- Working cylinder of a seatpost cartridge. Oil inside it carries the rider; oil and gas surround it. Datum: its lower end.
- Fits between two faces 228.5 mm apart. Below, a 12.5 mm spigot enters it by 2 mm; above, an 11.9 mm spigot with a 9.5 × 1.5 O-ring centred 3.3 mm from the tube's end.
- A piston with a matching O-ring works inside, its ring moving from 36 to 206 mm. It enters from the lower end.
- A floating piston slides outside: 14.2 mm bore, with a 14 × 1.5 O-ring in a 16.5 mm groove. It goes on over the upper end.
- Oil must pass between inside and outside near the foot, above a cushion that can shrink to 6.7 mm from the datum.
- 12 MPa inside, 2 to 3 MPa outside, rising to 4.5 MPa after a quick drop on a hot day.
- Make 20,000 a year.

Seals run on both faces, so I start from precision drawn 6061-T6 tube, burnish it and hard anodise it inside and out.

It is 14 mm outside and 12 mm inside. At 12 MPa the bore sees 12 × (7² + 6²) / (7² - 6²) = 78 MPa, well under yield. The length is 228.3 mm, leaving 0.2 mm of end play so the tube never holds its end closures apart.

A 2 mm hole drilled across at 10 mm gives two oil ports, clear of the squeezed cushion. The bore there is opened to 12.6 mm for the first 12.5 mm, so the piston's O-ring passes the port edges without touching them.

Outside, each end has a 15° lead-in 1.5 mm long with a rounded run-out. It drops to 13.2 mm, below the 13.5 mm inside diameter of the floating piston's ring, so the ring climbs on without being cut.

The model, in CadQuery:

```python
"""Inner tube."""

from math import radians, tan
import cadquery as cq

LENGTH, TRAVEL = 507, 170
BODY_L = 35
BUMPER_T = 3
HEAD = 284
BULKHEAD = 254
RAIL_X = 7
INNER_D, INNER_BORE, INNER_MOUTH, INNER_MOUTH_L, INNER_PORT_X, INNER_PORT_D = 14, 12, 12.6, 12.5, 10, 2  # the ports stay open above the squeezed top-out bumper
LEAD_L, LEAD_ANGLE, LEAD_BLEND, LEAD_EDGE = 1.5, 15, 2, 0.1  # rounded lead-in on each end of the inner tube, for the floating piston's O-ring, to ISO 3601-2
SEAL_HEAD_L = 18.5
PLUG_NECK = 15
HEAD_AT = LENGTH - RAIL_X
UPPER_AT = HEAD_AT - HEAD
SEAL_HEAD_AT = BODY_L + BUMPER_T + TRAVEL
INNER_AT = SEAL_HEAD_AT + SEAL_HEAD_L
INNER_L = UPPER_AT + BULKHEAD - PLUG_NECK - INNER_AT - 0.2  # end play, so that both closures seat on the outer cylinder, not on this tube


def turned(profile):
    """The solid turned about the x axis from a profile of (x, diameter)."""
    points = [(profile[0][0], 0), *[(x, d / 2) for x, d in profile], (profile[-1][0], 0)]
    return cq.Workplane("XY").polyline(points).close().revolve(360, (0, 0, 0), (1, 0, 0))


LEAD_D = INNER_D - 2 * LEAD_L * tan(radians(LEAD_ANGLE))
INNER_FOOT_OUT = [(0, LEAD_D), (LEAD_L, INNER_D)]
INNER_TOP_OUT = [(INNER_L - LEAD_L, INNER_D), (INNER_L, LEAD_D)]  # the floating piston goes on over this end, away from the ports
INNER_FOOT_IN = [(0, INNER_MOUTH), (INNER_MOUTH_L, INNER_MOUTH), (INNER_MOUTH_L + 1.2, INNER_BORE)]  # the piston's O-ring passes the ports untouched
INNER_TOP_IN = [(INNER_L - 1.2, INNER_BORE), (INNER_L, INNER_MOUTH)]

blank = (
    turned(INNER_FOOT_OUT + INNER_TOP_OUT)
    .edges("%CIRCLE").edges(cq.selectors.RadiusNthSelector(-1)).fillet(LEAD_BLEND)
    .faces("<X or >X").edges().fillet(LEAD_EDGE)
    .cut(turned(INNER_FOOT_IN + INNER_TOP_IN))
)

ports = (
    cq.Workplane("XY")
    .center(INNER_PORT_X, 0)
    .circle(INNER_PORT_D / 2)
    .extrude(INNER_D, both=True)
)

result = blank.cut(ports)
```
